The base carries a small indoor robot arm that turns on a vertical axis, and it houses that axis's motor. Sizes are in mm from this axis and the bench. Four M8 bolts stand on a 150 square, with 6 mm pins 75 ahead and 55 to each side. At 170 high sits a ring with a 126 spigot and eight M6 screws on a 144 circle; its pulley hangs down to 132. The motor, 60 square and 112 long, hangs 85 behind and 16.5 right on a plate with M5 screws at 135 high: 122 behind and 24 right, 42 behind and 37 right, 53 behind and 18 left. A 130 by 150 socket panel closes the rear, 156 behind, and a sheet closes the bottom. Brackets bolt to both sides, 77 out and 154 high, by two M8 screws 75 apart, with a 6 mm dowel midway. Inside, 104 behind, sit a cable bracket on two M3 screws, 42 left and 35 and 44 high, and an M4 earth screw, 54 left and 25 high. The arm tips it with 200 N m and twists it with 127; 1,500 are needed yearly.

One hollow body has to join bench, ring, motor and panel, so I cast it in A356 aluminium. It is sand cast on its side round one core, heat treated and machined from five sides, with the foot as datum.

- A round column of 80 mm radius and 6 mm wall takes the tipping moment. At the top it thickens to 17 mm, so that the M6 threads have metal round them.
- A box behind the column, open at the rear, makes room for motor and sockets. A 7 mm deck across it carries the motor from bosses faced at 135.
- The foot is 180 mm square, with bolt seats 15 mm up. Tipping puts 200 / 0.15 = 1.3 kN on two bolts.
- The box's sides stand 66 mm out, only 1 mm from the washers of the rear bolts, so each side is scooped there for room.
- Draft is 1°, and the main machined faces get at least 1.5 mm of stock. The column's top lies along the pull, and flat it would have no draft; it slopes by the 1° too, so that its stock grows from 2 mm at the sides to 3.4 mm at the parting. On the foot's front edge, milled as a reference, draft takes 1.3 mm of stock between the parting and the corners. Of 1.5 mm only 0.2 mm would be left there, too little to clean up, so the edge has 3.1 mm at the parting and keeps 1.8 mm near the corners.

The model, in build123d:

```python
"""Base."""

import math
from collections import namedtuple
from functools import cache
from build123d import *

FORE, AFT, LEFT, RIGHT, UP, DOWN = (1, 0, 0), (-1, 0, 0), (0, 1, 0), (0, -1, 0), (0, 0, 1), (0, 0, -1)
Cut = namedtuple("Cut", "name kind way spots d depth over", defaults=(0, 0, 0))
Motor = namedtuple("Motor", "watts frame corner case brake encoder pilot pilot_h bolts screw ear shaft shaft_l belt_at")
Pulley = namedtuple("Pulley", "teeth bore width flanges flange_d flange_t nose nose_to screw screw_l")
Drive = namedtuple("Drive", "link motor driver driven belt_teeth belt_w hub skew turn")


def polar(radius, angle, about=(0, 0)):
    return about[0] + radius * math.cos(math.radians(angle)), about[1] + radius * math.sin(math.radians(angle))


def bolt_circle(diameter, count, first=0, about=(0, 0)):
    return [polar(diameter / 2, first + 360 * k / count, about) for k in range(count)]


def at_x(x, points):
    return [(x, p[0], p[1]) for p in points]


def at_y(y, points):
    return [(p[0], y, p[1]) for p in points]


def at_z(z, points):
    return [(p[0], p[1], z) for p in points]


def both_u(points):
    """The points, and back again through their mirror images in the first coordinate."""
    return [*points, *[(-p[0], *p[1:]) for p in reversed(points) if p[0]]]


def both_v(points):
    return [*points, *[(p[0], -p[1], *p[2:]) for p in reversed(points) if p[1]]]


def oblong(u0, v0, u1, v1, r):
    """The corner circles of a rounded rectangle."""
    return [(u0 + r, v0 + r, r), (u1 - r, v0 + r, r), (u1 - r, v1 - r, r), (u0 + r, v1 - r, r)]


def frame(origin, z, x=None):
    return Plane(origin, x_dir=x, z_dir=z).location


def point(place, at=(0, 0, 0)):
    return tuple((place * Pos(*at)).position)


def heading(place, way=UP):
    return tuple((place * Pos(*way)).position - place.position)


def centres(drive):
    """The distance between two pulleys at which their belt is taut."""
    span = BELT_PITCH * (drive.belt_teeth - (drive.driver.teeth + drive.driven.teeth) / 2)
    step = BELT_PITCH * (drive.driven.teeth - drive.driver.teeth) / math.pi
    return (span + math.sqrt(span**2 - 2 * step**2)) / 4


def motor_seat(drive):
    """The motor's flange face in its link: z along the shaft, x along the slots of its plate."""
    return drive.hub * Pos(-centres(drive), 0, -drive.motor.belt_at) * Rot(0, 0, drive.skew)


J2_AT = (100, 320)
UPPER_ARM = 250
FOREARM = 250
DRAFT = math.tan(math.radians(1))
STOCK = 1.5
LEAD_IN = 0.4
PITCH = {3: 0.5, 4: 0.7, 5: 0.8, 6: 1, 8: 1.25, 10: 1.5}
SINK_TOOL = 8
MOTOR_400 = Motor(400, 60, 77, 66, 26, 20, 50, 3, 70, 4, 6, 14, 19, 12.5)
MOTOR_150 = Motor(150, 40, 53, 64, 20, 16, 30, 2.5, 46, 3, 5, 8, 13.5, 9)
MOTOR_50 = MOTOR_150._replace(watts=50, case=32)
BELT_PITCH = 3
PULLEY_30 = Pulley(30, 14, 10, 2, 33, 1.5, 18, 9, 4, 5)
PULLEY_48 = Pulley(48, 38, 10, 2, 50, 1.5, 40.4, 8.5, 0, 0)  # the pulley that hangs under the ring
PULLEY_20 = Pulley(20, 8, 7, 2, 23, 1, 10.4, 5.3, 3, 4)
PULLEY_28 = Pulley(28, 8, 7, 2, 30, 1, 10.4, 5.3, 3, 6)
PULLEY_32 = PULLEY_28._replace(teeth=32, flange_d=34)
OPEN_PULLEY_30, OPEN_PULLEY_28 = PULLEY_30._replace(flanges=1), PULLEY_28._replace(flanges=1)
PLAIN_PULLEY_20, PLAIN_PULLEY_26 = PULLEY_20._replace(flanges=0), PULLEY_28._replace(teeth=26, flanges=0)
PLAIN_PULLEY_36 = Pulley(36, 25, 9, 0, 0, 0, 0, 0, 3, 3)
J2_BELT_Z, J3_BELT_Z, WRIST_BELT_Y = 27.5, 21, 41  # belts of the arm's other axes; the base uses only J1's
SHOULDER_GAP, ARM_GAP = 61, 69  # for the arm's other axes too
DRIVES = {
    "J1": Drive("base", MOTOR_400, OPEN_PULLEY_30, PULLEY_48, 97, 9, frame((0, 0, 143.5), UP, FORE) * Rot(0, 0, 11), 0, 0),
    "J2": Drive("shoulder", MOTOR_400, PULLEY_30, OPEN_PULLEY_30, 102, 9, frame((J2_AT[0], -SHOULDER_GAP - J2_BELT_Z, J2_AT[1]), RIGHT, FORE) * Rot(0, 0, 39), 0, 15),
    "J3": Drive("upper arm", MOTOR_150, PULLEY_32, OPEN_PULLEY_28, 137, 6, frame((0, -ARM_GAP - J3_BELT_Z, UPPER_ARM), RIGHT, UP) * Rot(0, 0, -1.6), 0, 0),
    "J4": Drive("elbow", MOTOR_50, PULLEY_28, PLAIN_PULLEY_36, 66, 6, frame((-57, 0, 0), AFT, UP), 0, 0),
    "J5": Drive("forearm", MOTOR_50, PULLEY_20, PLAIN_PULLEY_26, 86, 6, frame((FOREARM, WRIST_BELT_Y, 0), LEFT, FORE), 0, 180),
    "J6": Drive("forearm", MOTOR_50, PULLEY_20, PLAIN_PULLEY_20, 111, 6, frame((FOREARM, -WRIST_BELT_Y, 0), RIGHT, FORE) * Rot(0, 0, 5.5), -5.5, 0),
}
SEAT = {joint: motor_seat(drive) for joint, drive in DRIVES.items()}
MotorPlate = namedtuple("MotorPlate", "motor thickness screw slots outline turn", defaults=(0,))
LARGE_PLATE = MotorPlate(MOTOR_400, 4, 5, ((-38, 0), (38, -28), (38, 28)), ((-39, 0, 8), (-24, -24, 6), (39, -28, 7), (39, 28, 7), (-24, 24, 6)))
TURNED_PLATE = MotorPlate(MOTOR_400, 4, 5, ((-38, -11), (27, -33), (35, 22)), ((-38.5, -11, 7), (-17.5, -29.5, 6), (28, -33, 7), (36, 22, 7), (17.5, 29.5, 6), (-30, 17.5, 6)), DRIVES["J2"].turn)
SMALL_PLATE = MotorPlate(MOTOR_50, 3, 4, tuple(both_u(both_v([(7, 26.5)]))), tuple(both_u(both_v([(8, -26.5, 5.5), (16, -16, 4)]))))
CORNER_PLATE = MotorPlate(MOTOR_50, 3, 4, ((-28, -11), (-28, 11), (7, 28)), ((-30, -14, 6), (16, -16, 4), (16, 16, 4), (9, 28, 6), (4, 28, 6), (-30, 11, 6)))
NOTCHED_PLATE = MotorPlate(MOTOR_50, 3, 4, ((-7, -26.5), (7, -26.5), (13, 26.5)),
                           ((-16, -16, 4), (-8, -26.5, 5.5), (8, -26.5, 5.5), (16, -16, 4), (14, 26.5, 5.5), (12, 26.5, 5.5), (3.5, 23, -3), (-16, 16, 4)))
PLATES = {"J1": LARGE_PLATE, "J2": TURNED_PLATE, "J3": SMALL_PLATE, "J4": NOTCHED_PLATE, "J5": SMALL_PLATE, "J6": CORNER_PLATE}
PLATE_HOLES = {joint: [point(SEAT[joint], (*slot, plate.thickness * (joint == "J1"))) for slot in plate.slots] for joint, plate in PLATES.items()}
FOOT, FOOT_T, FOOT_SEAT, FOOT_R = 180, 17, 15, 14
FOOT_EDGE_STOCK = 3.1  # on the front edge at the parting; draft takes 1.3 of it on the way to the corners
FOOT_HOLES = both_u(both_v([(75, 75)]))
BOLT_RELIEF = [(0, 18.2), (11, 18.5), (8.8, 39), (0, 40)]  # a scoop in the box's side over each rear bolt
COLUMN_R, COLUMN_WALL, BASE_TOP, BASE_BORE = 80, 6, 170, 126
PAD_Y, PAD_Z, PAD_L, PAD_H = 77, 154, 90, 18
PAD_HOLES = both_u([(37.5, PAD_Z)])
BOX_END, BOX_HALF = -156, 66
BOX_SIDE = [(BOX_END - STOCK, -STOCK, 2), (-40, -STOCK, 2), (-40, 167, 2), (-80, 167, 20), (BOX_END - STOCK, 152, 2)]
BOX_SECTION = both_u([(BOX_HALF, -10, 2), (BOX_HALF, 119, 10), (45, 175, 2)])
BOX_ROOM_SIDE = [(BOX_END - 6, 7, 3), (-30, 7, 3), (-30, 152, 3), (-86, 152, 3), (-90, 160, 3), (BOX_END - 6, 146, 3)]
BOX_SCREWS = both_u([(58, 10), (43, 145)])
BOX_BOSS = (-86, -16)
BOTTOM_PLATE = [(0, 0, 84), (-106, -18, 44)]
BOTTOM_RECESS = 3
BOTTOM_SCREWS = [(79.5, 0), (0, 79.5), (0, -79.5), (-140, 2), (-118, -55.5)]
DECK_Z, DECK_T = PLATE_HOLES["J1"][0][2], 10  # the J1 motor hangs under this deck
BASE_LUG_X = -104
RING_SCREWS = bolt_circle(144, 8, 22.5)
BULKHEAD_X = -48
BRACKET_T = 1.5
BRACKET_HOLES = [(10, 0), (19, 0)]
BRACKETS = {"base": frame((BASE_LUG_X - BRACKET_T, 42, 54), FORE, DOWN), "shoulder": frame((-38, 0, 214), UP, AFT), "elbow": frame((BULKHEAD_X - BRACKET_T, 37, 7.5), FORE, UP)}
EARTHS = {"base": frame((BASE_LUG_X, 54, 25), AFT, UP), "shoulder": frame((-55, 22, 214), UP, FORE), "upper arm": frame((22, 78, 145), LEFT, UP),
          "elbow": frame((BULKHEAD_X, 31, -26), AFT, UP), "forearm": frame((81, -31, 13), RIGHT, FORE) * Rot(0, 0, 25)}  # a bare seat on each link; the lead leaves along x


def on(place, points, z=0):
    """Points of a piece's own plane, in its link."""
    return [point(place, (p[0], p[1], z)) for p in points]


def pocket(name, way, lift, level, circles, height):
    """A milled floor at `level`, bounded by a line drawn round the circles."""
    return Cut(name, "pocket", way, lift(level, circles), [2 * c[2] for c in circles], 0, height)


def earth_cuts(link):
    way, spots = heading(EARTHS[link]), [point(EARTHS[link])]
    return [Cut("earth seat", "flat", way, spots, 13, 0, 2), Cut("earth screw", "tap", way, spots, 4, 9)]


BASE_CUTS = [
    Cut("foot", "face", DOWN, [(0, 0, 0)], over=4),
    pocket("bottom plate recess", DOWN, at_z, BOTTOM_RECESS, [(x, y, r + 0.5) for x, y, r in BOTTOM_PLATE], BOTTOM_RECESS),
    pocket("reference edge", DOWN, at_z, FOOT_T + 2, oblong(FOOT / 2, -100, FOOT / 2 + 20, 100, 9.5), FOOT_T + 2),
    Cut("motor plate seats", "flat", DOWN, PLATE_HOLES["J1"], 20, 0, 2),
    Cut("motor plate screws", "tap", DOWN, PLATE_HOLES["J1"], 5, 13),
    Cut("bottom plate screws", "tap", DOWN, at_z(BOTTOM_RECESS, BOTTOM_SCREWS), 3, 7),
    Cut("foot bolts", "drill", DOWN, at_z(0, FOOT_HOLES), 11, 19),
    Cut("locating hole", "ream", DOWN, [(75, 55, 0)], 6, 8),
    pocket("locating slot", DOWN, at_z, 8, [(75, -56, 3), (75, -54, 3)], 8),
    Cut("top", "face", UP, [(0, 0, BASE_TOP)], over=4),
    Cut("ring pilot", "round", UP, [(0, 0, BASE_TOP)], BASE_BORE, 19),
    *[pocket("bolt seat", UP, at_z, FOOT_SEAT, oblong(x * 1.1 - 16, y * 1.1 - 16, x * 1.1 + 16, y * 1.1 + 16, 9.5), 3) for x, y in FOOT_HOLES if x > 0],
    Cut("ring screws", "tap", UP, at_z(BASE_TOP, RING_SCREWS), 6, 12),
    Cut("range stop seat", "flat", UP, at_z(168, [BOX_BOSS]), 10, 2, 1),
    pocket("connector plate face", AFT, at_x, BOX_END, oblong(-BOX_HALF - 2, -2, BOX_HALF + 2, 155, 5.5), 2.8),
    Cut("bracket seat", "flat", AFT, on(BRACKETS["base"], BRACKET_HOLES, BRACKET_T), 20, 0, 2),
    Cut("connector plate screws", "tap", AFT, at_x(BOX_END, BOX_SCREWS), 4, 8),
    Cut("bracket screws", "tap", AFT, on(BRACKETS["base"], BRACKET_HOLES, BRACKET_T), 3, 9),
    *earth_cuts("base"),
    *[cut for way in (LEFT, RIGHT) for cut in (
        pocket("rear bolt seat", way, at_y, way[1] * (BOX_HALF + 0.5), oblong(-102, FOOT_SEAT, -57.5, FOOT_SEAT + 20, 9.5), 25),
        pocket("side pad", way, at_y, way[1] * PAD_Y, oblong(-56, PAD_Z - PAD_H / 2 - 1, 56, 174, 5.5), 3.2),
        Cut("side pad screws", "tap", way, at_y(way[1] * PAD_Y, PAD_HOLES), 8, 16),
        Cut("side pad dowel", "ream", way, [(0, way[1] * PAD_Y, PAD_Z)], 6, 5))],
]


def tangents(circles):
    """The outward direction, in radians, of each straight that joins circles (u, v, r) taken anticlockwise. A negative r is a hollow."""
    return [math.atan2(b[1] - a[1], b[0] - a[0]) - math.acos((a[2] - b[2]) / math.dist(a[:2], b[:2])) for a, b in zip(circles, [*circles[1:], circles[0]])]


def wrap(circles, inset=0):
    """The face inside a line drawn round the circles."""
    normals, arcs = tangents(circles), []
    for k, (u, v, r) in enumerate(circles):
        turn = (normals[k] - normals[k - 1]) % math.tau - (math.tau if r < 0 else 0)
        arcs.append([polar(r - inset, math.degrees(normals[k - 1] + turn * part), (u, v)) for part in (0, 0.5, 1)])
    return Face(Wire([edge for k, arc in enumerate(arcs) for edge in (Edge.make_line(arcs[k - 1][2], arc[0]), Edge.make_three_point_arc(*arc))]))


def rounded(corners, inset=0):
    """The corner circles of an anticlockwise polygon (u, v, corner radius) whose sides are moved in by `inset`."""
    circles = []
    for before, (u, v, r), after in zip([corners[-1], *corners], corners, [*corners[1:], corners[0]]):
        come, go = math.atan2(v - before[1], u - before[0]), math.atan2(after[1] - v, after[0] - u)
        turn = (go - come + math.pi) % math.tau - math.pi
        r = math.copysign(r, turn)
        circles.append((*polar((r + inset) / math.cos(turn / 2), math.degrees(come + turn / 2) + 90, (u, v)), r))
    return circles


def slab(circles, plane, start, end, inset=0, mode=Mode.ADD):
    """Extrudes an outline between two offsets of a plane."""
    extrude(plane.offset(start) * wrap(circles, inset), end - start, dir=plane.z_dir, mode=mode)


def tapered(circles, plane, levels, mode=Mode.ADD):
    """Lofts an outline through (offset, inset) levels."""
    loft([plane.offset(offset) * wrap(circles, inset) for offset, inset in levels], ruled=True, mode=mode)


def drafted(circles, half, true_at, mode=Mode.ADD):
    """A side outline drawn to both sides of the parting y = 0, true to size at y = true_at."""
    tapered(circles, Plane.XZ, [(y, (abs(y) - true_at) * DRAFT) for y in (-half, 0, half)], mode)


def bosses(spots, way, radius, height, above=0, mode=Mode.ADD):
    """Round bosses with their tops at the spots, or `above` them; they widen a little toward the root."""
    with Locations(*[frame(spot, way) * Pos(0, 0, above) for spot in spots]):
        Cone(radius + (height + above) * 1.5 * DRAFT, radius, height + above, align=(Align.CENTER, Align.CENTER, Align.MAX), mode=mode)


def spun(points, place=Location(), mode=Mode.ADD):
    """Revolves an outline of (radius, z) about the z of a place."""
    revolve(place * (Plane.XZ * Face(Wire.make_polygon(points))), Axis(place.position, heading(place)), mode=mode)


def pilot_drill(cut):
    """Diameter and depth of the drilled hole that a tapped, reamed or plain hole starts from."""
    if cut.kind == "tap":
        return round(cut.d - PITCH[cut.d] + 0.01, 1), cut.depth + 3 * PITCH[cut.d]
    if cut.kind == "ream":
        return round(cut.d - (0.2 if cut.d < 13 else 0.5), 1), cut.depth + 1
    return cut.d, cut.depth


def hole_shape(cut):
    """The room that the tools of a round feature leave, about z with its mouth at 0."""
    r = cut.d / 2
    if cut.kind in ("drill", "tap", "ream"):
        d, depth = pilot_drill(cut)
        side = [(r, cut.over), (r, -cut.depth), *([(d / 2, -cut.depth), (d / 2, -depth)] if d < cut.d else []), (0, -depth - 0.3 * d)]
    elif cut.kind == "sink":
        side = [(SINK_TOOL / 2, cut.over + 1), (SINK_TOOL / 2, SINK_TOOL / 2 - r), (0, -r)]
    elif cut.kind == "bore":
        side = [(r + LEAD_IN + 0.1, 0.1), (r, -LEAD_IN), (r, -cut.depth), (0, -cut.depth)]
    else:
        side = [(r, 0 if cut.kind == "back" else cut.over), (r, -cut.depth), (0, -cut.depth)]
    with BuildPart() as hole:
        spun([(0, side[0][1]), *side])
    return hole.part


def anticlockwise(circles):
    area = sum(a[0] * b[1] - a[1] * b[0] for a, b in zip(circles, [*circles[1:], circles[0]]))
    return circles if area >= 0 else circles[::-1]


def milled_shape(cut):
    """The room that a facing cut, a pocket or a groove leaves."""
    plane = Plane(cut.spots[0], z_dir=cut.way)
    flat = [plane.to_local_coords(Vector(spot)) for spot in cut.spots]
    with BuildPart() as room:
        if cut.kind == "face":
            slab(oblong(-500, -500, 500, 500, 1), plane, 0, cut.over)
        elif cut.kind == "pocket":
            slab(anticlockwise([(p.X, p.Y, d / 2) for p, d in zip(flat, cut.d)]), plane, 0, cut.over)
        else:
            with BuildSketch(plane):
                SlotArc(Edge.make_three_point_arc(*flat), cut.d)
            extrude(amount=cut.depth, dir=-plane.z_dir)
    return room.part


def machine(cuts):
    """Takes faces, pockets, grooves and holes out of the part being built."""
    rooms = []
    for cut in cuts:
        if cut.kind in ("face", "pocket", "groove"):
            rooms.append(milled_shape(cut))
        else:
            hole = hole_shape(cut)
            rooms += [frame(spot, cut.way) * hole for spot in cut.spots]
    add(rooms, mode=Mode.SUBTRACT)


@cache
def base_skin():
    with BuildPart() as box:
        drafted(rounded(BOX_SIDE), BOX_HALF + 1, BOX_HALF)
        slab(rounded(BOX_SECTION), Plane.YZ, -170, 0, mode=Mode.INTERSECT)
    with BuildPart() as skin:
        drafted(oblong(-FOOT / 2, -3.5, FOOT / 2 + FOOT_EDGE_STOCK, FOOT_T + 1, 3), FOOT / 2, 0)
        slab(oblong(-FOOT / 2 - 0.2, -FOOT / 2 - 0.2, FOOT / 2 + FOOT_EDGE_STOCK + 0.2, FOOT / 2 + 0.2, FOOT_R), Plane.XY, -5, 25, mode=Mode.INTERSECT)
        with BuildSketch(Plane.XZ):
            with BuildLine():
                Polyline((COLUMN_R, 24), (COLUMN_R, BASE_TOP + 4), (0, BASE_TOP + 4), (0, 10), (COLUMN_R + 6, 10), (COLUMN_R + 6, 16))
                RadiusArc((COLUMN_R + 6, 16), (COLUMN_R, 24), 8.4)
            make_face()
        revolve(axis=Axis.Z)
        drafted(oblong(-FOOT, -FOOT, FOOT, BASE_TOP + 2, 5), FOOT, COLUMN_R, Mode.INTERSECT)  # the column's top falls from the parting to both sides
        add(box.part)
        drafted(oblong(-PAD_L / 2, PAD_Z - PAD_H / 2, PAD_L / 2, PAD_Z + PAD_H / 2 + 1, 2), PAD_Y + STOCK, PAD_Y)
        for hole in FOOT_HOLES[2:]:
            spun(BOLT_RELIEF, Pos(*hole), Mode.SUBTRACT)
    return skin.part


@cache
def base_room():
    """: the column and the box are one room, open at the top, the bottom and the rear."""
    motor = SEAT["J1"].position
    with BuildPart() as deck:
        slab(oblong(-134, -90, -33, 90, 3), Plane.XY, DECK_Z + 1, DECK_Z + DECK_T - 2)
        bosses(PLATE_HOLES["J1"], DOWN, 6.5, DECK_T, STOCK)
        slab([(0, 0, 26), (motor.X, motor.Y, 19.5)], Plane.XY, DECK_Z - 5, DECK_Z + 15, mode=Mode.SUBTRACT)
    with BuildPart() as room:
        slab(rounded(BOX_ROOM_SIDE), Plane.XZ, -BOX_HALF, BOX_HALF)
        slab(rounded(BOX_SECTION, 5), Plane.YZ, -170, 0, mode=Mode.INTERSECT)
        inner, mouth = COLUMN_R - COLUMN_WALL, BASE_BORE / 2 - STOCK
        spun([(0, -6), (inner, -6), (inner, 148), (inner - 5, 153), (mouth, 153), (mouth, BASE_TOP + 6), (0, BASE_TOP + 6)])
        slab(BOTTOM_PLATE, Plane.XY, -6, 12, 9)
        add(deck.part, mode=Mode.SUBTRACT)
        slab(oblong(35, 0, 70, 50, 3), Plane.YZ, BASE_LUG_X - STOCK, BASE_LUG_X + 7, mode=Mode.SUBTRACT)
        bosses(at_x(BOX_END, BOX_SCREWS), AFT, 6, 14, 8, Mode.SUBTRACT)
        bosses(at_z(13, BOTTOM_SCREWS[3:]), UP, 4, 8, mode=Mode.SUBTRACT)
        for way in (LEFT, RIGHT):
            bosses(at_y(-way[1] * 53, PAD_HOLES), way, 7.5, 20, mode=Mode.SUBTRACT)
            bosses([(0, -way[1] * 67, PAD_Z)], way, 4.5, 8.5, mode=Mode.SUBTRACT)
    return room.part


with BuildPart() as base:
    add(base_skin())
    add(base_room(), mode=Mode.SUBTRACT)
    machine(BASE_CUTS)

result = base.part
```
